So that a pilot can see a drone's attitude at dusk, a small white lamp faces outward at the tip of each arm. This piece covers it. The datum is the centre of the lamp's flat mounting flange.

- Flange: 41 mm in diameter, with M3 threads 11 mm either side of the centre.
- On it lies a varnished circuit board, 35 mm in diameter and 1.6 mm thick, which the same two screws must hold. They are M3 button heads, 8 mm long, with 5.7 mm heads.
- Six LEDs at (±7.5, ±10.5) and (0, ±12.8) mm, the screws lying on the x axis.
- Must let the light out forward and to the sides, and survive knocks in transport, sunlight and rinsing.
- Nothing limits the height within 30 mm.
- Yearly need: 1,200.

Polycarbonate is clear and takes knocks that would crack acrylic. It must be a UV-stabilised grade, since plain polycarbonate yellows and turns brittle in sunlight. I mould it, since a cup with wells and domes comes out of one tool in one shot.

The cup matches the flange at 41 mm and is 18 mm high, with 2 mm walls that clear the board by 1 mm all round. The sides lean inward for draft, and light leaves through them as well as through the front. A shallow dome, 1.2 mm high, stands over each LED.

The screws are only 8 mm long, so they cannot reach from the front face. Two tapered wells run down to the board and end in 2 mm floors. Their bottoms lie 1.6 mm above the rim, so the screws press the lens on the flange and the board under the wells together. The wells are 6.1 mm wide at the bottom, for the 5.7 mm heads.

Liquid thread locker cracks polycarbonate, so the screws need a nylon patch. The rim has no seal; the board relies on its varnish.

CAD program (build123d, mm):

```python
"""Lamp lens."""

from build123d import *

CLEAR = {3: 3.4, 4: 4.5}  # clearance holes
UP = (Align.CENTER, Align.CENTER, Align.MIN)
DOWN = (Align.CENTER, Align.CENTER, Align.MAX)
BOARD_T = 1.6
LAMP_D = 41
LAMP_SCREW = 11
LENS_H, LENS_WALL, LENSLET_R, LENSLET_H = 18, 2, 5, 1.2
LEDS = [(-7.5, 10.5), (0, 12.8), (7.5, 10.5)]  # one string; the other is its mirror image


def outline(points, plane=Plane.XY, grow=0, radius=0):
    with BuildSketch(plane) as sketch:
        Polygon(*points, align=None)
        if grow:
            offset(amount=grow, kind=Kind.INTERSECTION)
        if radius:
            fillet(sketch.vertices(), radius)
    return sketch.sketch


def about_z(points):
    """A half section given as (radius, z), to revolve about Z."""
    return outline(points, Plane.XZ)


r, wall = LAMP_D / 2, LENS_WALL
with BuildPart() as lens:
    revolve(about_z([(r - wall, 0), (r, 0), (r - 0.5, LENS_H - 6), (r - 3.5, LENS_H), (0, LENS_H), (0, LENS_H - wall),
                     (r - 4.7, LENS_H - wall), (r - 0.5 - wall, LENS_H - 6.5)]), Axis.Z)
    dome = split(Sphere(LENSLET_R, mode=Mode.PRIVATE), Plane.XY.offset(LENSLET_R - LENSLET_H), mode=Mode.PRIVATE)
    with Locations(*[(x, side * y, LENS_H + LENSLET_H - LENSLET_R) for x, y in LEDS for side in (-1, 1)]):
        add(dome)  # one over each LED
    with Locations(*[(x, 0, BOARD_T) for x in (-LAMP_SCREW, LAMP_SCREW)]):
        Cone(4.4, 4.8, LENS_H - BOARD_T - 1, align=UP)  # wells for the screws
    with Locations(*[(x, 0, BOARD_T + wall) for x in (-LAMP_SCREW, LAMP_SCREW)]):
        Cone(3.05, 3.35, LENS_H - BOARD_T - wall, align=UP, mode=Mode.SUBTRACT)
        Cylinder(CLEAR[3] / 2, wall, align=DOWN, mode=Mode.SUBTRACT)

result = lens.part
```
